This part closes a robot gearbox and carries the front end of a servo motor. Stations are in mm from the gearbox's mounting face, positive into the gearbox.

- Gearbox: 130 H7 bore, four M10 on a 190 circle at 45 degrees, screwed from behind. Oil inside. A stuck motor must be jacked off.
- Ball bearing 40 x 80 x 18, from -11 to 7. A ring screwed on with four M5 on a 96 circle clamps it from behind.
- Shaft seal 35 x 62 x 7, on a track from 16 to 26. Behind it a collar, 48 outside, turns with the shaft from 7 to 14.5.
- Stator housing: face at -19, bore 154 H6, four M8 threads at (75.5, -46) and quarter turns. Winding ends reach -20 inside 140 diameter. An insulating ring, 149 outside, starts at -31.
- Load: 7.8 kN radial at the bearing, 70 N m reaction.
- Room: 190 square about the axis. IP54.
- 3,000 a year.

Bearing, seal and both registers must share one axis, so one casting holds them all, turned from both sides. A356 suits gravity dies at 3,000 a year and can be heat treated for the 7.8 kN.

The plate is 170 mm square and 19 mm thick. M8 heads would foul the gearbox, so they sink into edge notches 10.5 mm deep, which leaves them 2.5 mm below the face. Two mounting holes are plain at 11 mm. The other two are tapped M12 for lifting eyes, and an M10 still passes them. Jacking screws in these would stand right over the gearbox's own M10 threads, and their ends, about 10 mm across, would wedge into the threads' mouths and crush them. So jacking has two M8 threads of its own, on the same 190 circle and 15 mm from the M12 holes, where the screws push on the gearbox's plain face. An M8 is the largest whose head clears the stator housing there.

The bearing seat is 79.98 mm, a press fit. It ends 0.2 mm short of the bearing's rear face, so the ring clamps the bearing and not the casting. A ring-shaped recess parts the 78 mm seal boss from the spigot and avoids a thick lump. Eight cored pockets behind save metal between ribs. Grooves take a 4 mm cord on the spigot and a 2 mm cord on the rear register, which is 11 mm long and so stops 1 mm short of the insulating ring.

CAD program (build123d, mm):

```python
"""Front flange."""

import functools
import math
from build123d import *

HALF = 85  # half the plate's side
DRAFT = 1  # outside of the castings
CAST_R = 1.5
FLANGE_Z = -19
SIDES = (0, 90, 180, 270)
SCREW_AT = (75.5, -46)  # first M8 housing screw; the others follow at quarter turns
CHAMFER = 0.5  # on the bearing seat's mouth and the broken edges
TAP_DRILL = {4: 3.3, 5: 4.2, 6: 5, 8: 6.8, 12: 10.4}  # an M10 passes the core of the M12
CLEAR = {4: 4.5, 5: 5.5, 6: 6.6, 8: 9, 10: 11}  # ISO 273, medium
FLANGE_CORNER_R = 26
MOUNT_PCD = 190  # four M10 into the gearbox, on ISO 7089 washers
EYE = 12  # two opposite mounting holes are tapped, for lifting eyes
JACK, JACK_ANGLES = 8, (126, 306)  # tapped holes for jacking screws, clear of the gearbox's M10 threads
NOTCH_W, NOTCH_Z = 15, -10.5
NOTCH_FLARE_X = HALF - 0.8  # from here a notch widens at 45 degrees, which breaks its upright edges
SPIGOT_D, SPIGOT_Z, SPIGOT_LEAD = 130, 18, (1.2, 3)  # h7 in the gearbox's bore
SPIGOT_CORD, SPIGOT_GROOVE_Z = 4, 9.5
GROOVE_EDGE = 0.2  # on the spigot's groove, ISO 3601-2
GROOVE = {4: (5.2, 3.2), 2: (2.7, 1.55)}  # width and depth for a cord, ISO 3601-2
BOSS_D, BOSS_Z = 78, 25
RECESS_D, RECESS_Z = 106, 12
SEAL_D = 62
SEAL_Z = 17.5
SEAL_STOP_D = 56
FRONT_BEARING, FRONT_BEARING_Z = (40, 80, 18), -11  # 6208
FRONT_ABUT_D, FRONT_ABUT_Z = 70, 11
FRONT_GRIP = 0.02  # N6: the outer ring is pressed into the flange
FRONT_HUB_Z = FRONT_BEARING_Z + 0.2  # the bearing stands proud, so that the retainer clamps it
FRONT_REGISTER_D, REGISTER_L, REGISTER_WALL, REGISTER_PLAY = 154, 11, 4, 0.01  # js6 in H6
REGISTER_CORD, REGISTER_LAND = 2, 6  # the O-ring lies beyond the land that centres
POCKET_R, POCKET_W, POCKET_Z, POCKET_ARC, POCKETS = 63, 12, -4, 28, 8  # between ribs
RETAINER_PCD = 96
RETAINER_THREAD, RETAINER_DRILLED = 13, 16


def tan(angle):
    return math.tan(math.radians(angle))


def turn(point, angle):
    c, s = math.cos(math.radians(angle)), math.sin(math.radians(angle))
    return point[0] * c - point[1] * s, point[0] * s + point[1] * c


def polar(radius, angles):
    return [turn((radius, 0), a) for a in angles]


def pinwheel(point):
    return [turn(point, a) for a in SIDES]


def level(z, down=False):
    """The plane across the shaft at z. One that looks down is seen from the rear: its y runs the other way."""
    return Plane((0, 0, z), x_dir=(1, 0, 0), z_dir=(0, 0, -1 if down else 1))


def half_section(points):
    """A closed outline of (diameter, z), to revolve about z."""
    return Face(Wire.make_polygon([(d / 2, 0, z) for d, z in points]))


def ring_section(outside, inside, length, edge=0.0):
    if not edge:
        return half_section([(inside, 0), (outside, 0), (outside, length), (inside, length)])
    e = 2 * edge
    return half_section([(inside + e, 0), (outside - e, 0), (outside, edge), (outside, length - edge), (outside - e, length), (inside + e, length), (inside, length - edge), (inside, edge)])


def circle_of(builder, d, z):
    """The round edge of that diameter at z."""
    return min(builder.edges().filter_by(GeomType.CIRCLE), key=lambda e: abs(2 * e.radius - d) + abs(e.arc_center.Z - z))


def face_at(part, z):
    """The largest flat face across the shaft at z."""
    return part.faces().filter_by(Plane.XY).filter_by_position(Axis.Z, z - 0.01, z + 0.01).sort_by(SortBy.AREA)[-1]


def groove_section(d, z, cord):
    width, depth = GROOVE[cord]
    return Pos(0, 0, z - width / 2) * ring_section(d + 2, d - 2 * depth, width)


@functools.cache
def tapped(size, thread, drilled):
    """A blind tapped hole along -z, with its drill's point."""
    core = TAP_DRILL[size]
    with BuildPart() as hole:
        revolve(half_section([(0, 0), (size, 0), (size, -thread), (core, -thread), (core, -drilled), (0, -drilled - core / 2 / tan(70))]), Axis.Z)
    return hole.part


def at(spots, z, down=False):
    """Places on the face at z, looking out of it."""
    return [Location((x, y, z), (180 if down else 0, 0, 0)) for x, y in spots]


def cored(outline, z, to, taper, radius=CAST_R):
    """What a die cores out: the outline at z, drawn to the station to. Its narrow end is the floor, and is rounded."""
    with BuildPart() as core:
        extrude(Pos(0, 0, z) * outline, amount=abs(to - z), dir=(0, 0, math.copysign(1, to - z)), taper=taper)
        floor = to if taper > 0 else z
        fillet(core.edges().filter_by_position(Axis.Z, floor - 0.01, floor + 0.01), radius)
    return core.part


def arc_slot(radius, middle, arc, width):
    with BuildSketch() as slot:
        SlotArc(CenterArc((0, 0), radius, middle - arc / 2, arc, mode=Mode.PRIVATE), width)
    return slot.face()


def slot_outline(spot, width, way, reach=40):
    """A slot with a round end at spot, open toward the angle way."""
    with BuildSketch() as slot:
        with Locations(Location(spot, way)):
            SlotCenterPoint((reach / 2, 0), (0, 0), width)
    return slot.face()


FRONT_PILOT_D = FRONT_REGISTER_D - REGISTER_PLAY
FRONT_GROOVE_Z = FLANGE_Z - REGISTER_LAND - GROOVE[REGISTER_CORD][0] / 2
FRONT_SEAT_D = FRONT_BEARING[1] - FRONT_GRIP
REGISTER_LEAD = (0.6, 1.2)
MOUNT_AT = polar(MOUNT_PCD / 2, range(45, 360, 90))
JACK_AT = polar(MOUNT_PCD / 2, JACK_ANGLES)
RETAINER_AT = polar(RETAINER_PCD / 2, range(45, 360, 90))


def flange_casting(stock=0.0):
    """The flange's cast shape, with stock on what is turned."""
    inside, register_z = FRONT_REGISTER_D - 2 * REGISTER_WALL, FLANGE_Z - REGISTER_L - stock
    with BuildPart() as casting:
        with BuildSketch(level(FLANGE_Z - stock)):
            RectangleRounded(2 * (HALF + stock * tan(DRAFT)), 2 * (HALF + stock * tan(DRAFT)), FLANGE_CORNER_R + stock * tan(DRAFT))
        extrude(amount=2 * stock - FLANGE_Z, taper=DRAFT)
        # spigot, recess and seal boss
        revolve(half_section([(0, 0), (SPIGOT_D + 3 * stock, 0), (SPIGOT_D + 2 * stock, SPIGOT_Z + stock), (RECESS_D + 2 * stock * tan(10), SPIGOT_Z + stock),
                              (RECESS_D - 2 * (SPIGOT_Z - RECESS_Z) * tan(10), RECESS_Z), (BOSS_D + 2 * (BOSS_Z - RECESS_Z) * tan(5), RECESS_Z),
                              (BOSS_D - 2 * stock * tan(5), BOSS_Z + stock), (0, BOSS_Z + stock)]), Axis.Z)
        fillet(casting.edges().filter_by(GeomType.CIRCLE).filter_by_position(Axis.Z, RECESS_Z - 0.1, RECESS_Z + 0.1), 2.5)
        # register for the stator housing, and the room inside it
        revolve(half_section([(0, FLANGE_Z), (FRONT_PILOT_D + 2.5 * stock, FLANGE_Z), (FRONT_PILOT_D + 2 * stock, register_z), (0, register_z)]), Axis.Z)
        revolve(half_section([(0, register_z), (inside - 2 * stock, register_z), (inside - 2.8 * stock, FRONT_HUB_Z - stock), (0, FRONT_HUB_Z - stock)]), Axis.Z, mode=Mode.SUBTRACT)
        with PolarLocations(0, POCKETS, 180 / POCKETS):
            add(cored(arc_slot(POCKET_R, 0, POCKET_ARC, POCKET_W), FRONT_HUB_Z - 2, POCKET_Z, 5), mode=Mode.SUBTRACT)
    return casting.part


def flange_notch(angle=0):
    """Room for the head of a housing screw, with a flared mouth."""
    half, y = NOTCH_W / 2, SCREW_AT[1]
    with BuildSketch() as notch:
        add(slot_outline(SCREW_AT, NOTCH_W, 0))
        Polygon((NOTCH_FLARE_X, y + half), (NOTCH_FLARE_X, y - half), (NOTCH_FLARE_X + half, y - NOTCH_W), (NOTCH_FLARE_X + half, y + NOTCH_W), align=None)
    return Rot(0, 0, angle) * notch.face()


bearing_d, shoulder_z, register_z = FRONT_SEAT_D, FRONT_BEARING_Z + FRONT_BEARING[2], FLANGE_Z - REGISTER_L
with BuildPart() as flange:
    add(flange_casting())
    # bearing seat, room for the inner ring and seal seat
    revolve(half_section([(0, FRONT_HUB_Z), (bearing_d + 2 * CHAMFER, FRONT_HUB_Z), (bearing_d, FRONT_HUB_Z + CHAMFER), (bearing_d, shoulder_z), (FRONT_ABUT_D, shoulder_z),
                          (FRONT_ABUT_D, FRONT_ABUT_Z), (SEAL_STOP_D, FRONT_ABUT_Z), (SEAL_STOP_D, SEAL_Z), (SEAL_D, SEAL_Z), (SEAL_D, BOSS_Z - 1), (SEAL_D + 0.8, BOSS_Z), (0, BOSS_Z)]),
            Axis.Z, mode=Mode.SUBTRACT)
    # O-ring grooves and their lead-ins
    for d, z, cord, end, (narrow, long) in ((SPIGOT_D, SPIGOT_GROOVE_Z, SPIGOT_CORD, SPIGOT_Z, SPIGOT_LEAD), (FRONT_PILOT_D, FRONT_GROOVE_Z, REGISTER_CORD, register_z, REGISTER_LEAD)):
        revolve(groove_section(d, z, cord), Axis.Z, mode=Mode.SUBTRACT)
        revolve(half_section([(d - 2 * narrow, end), (d, end), (d, end - math.copysign(long, end))]), Axis.Z, mode=Mode.SUBTRACT)
    for a in SIDES:
        extrude(Pos(0, 0, NOTCH_Z) * flange_notch(a), amount=-NOTCH_Z, mode=Mode.SUBTRACT)
    with Locations(*MOUNT_AT[::2]):
        Hole(CLEAR[10] / 2)
    with Locations(*MOUNT_AT[1::2]):
        Hole(EYE / 2)
    with Locations(*JACK_AT):
        Hole(JACK / 2)
    with Locations(*pinwheel(SCREW_AT)):
        Hole(CLEAR[8] / 2)
    with Locations(*at(RETAINER_AT, FRONT_HUB_Z, down=True)):
        add(tapped(5, RETAINER_THREAD, RETAINER_DRILLED), mode=Mode.SUBTRACT)
    # broken edges: both faces with their mounting and jacking holes, the notches' floors, the boss, the recess and the spigot's groove
    for z in (0, FLANGE_Z):
        face = face_at(flange, z)
        chamfer(face.outer_wire().edges() + face.edges().filter_by(GeomType.CIRCLE).filter_by(lambda e: math.isclose(math.hypot(e.arc_center.X, e.arc_center.Y), MOUNT_PCD / 2)), CHAMFER)
    chamfer(flange.edges().filter_by_position(Axis.Z, NOTCH_Z - 0.01, NOTCH_Z + 0.01).filter_by(GeomType.LINE).filter_by(lambda e: e.length > NOTCH_W), CHAMFER)
    chamfer([circle_of(flange, BOSS_D, BOSS_Z), circle_of(flange, RECESS_D, SPIGOT_Z)], CHAMFER)
    chamfer([circle_of(flange, SPIGOT_D, SPIGOT_GROOVE_Z + side * GROOVE[SPIGOT_CORD][0] / 2) for side in (1, -1)], GROOVE_EDGE)

result = flange.part
```
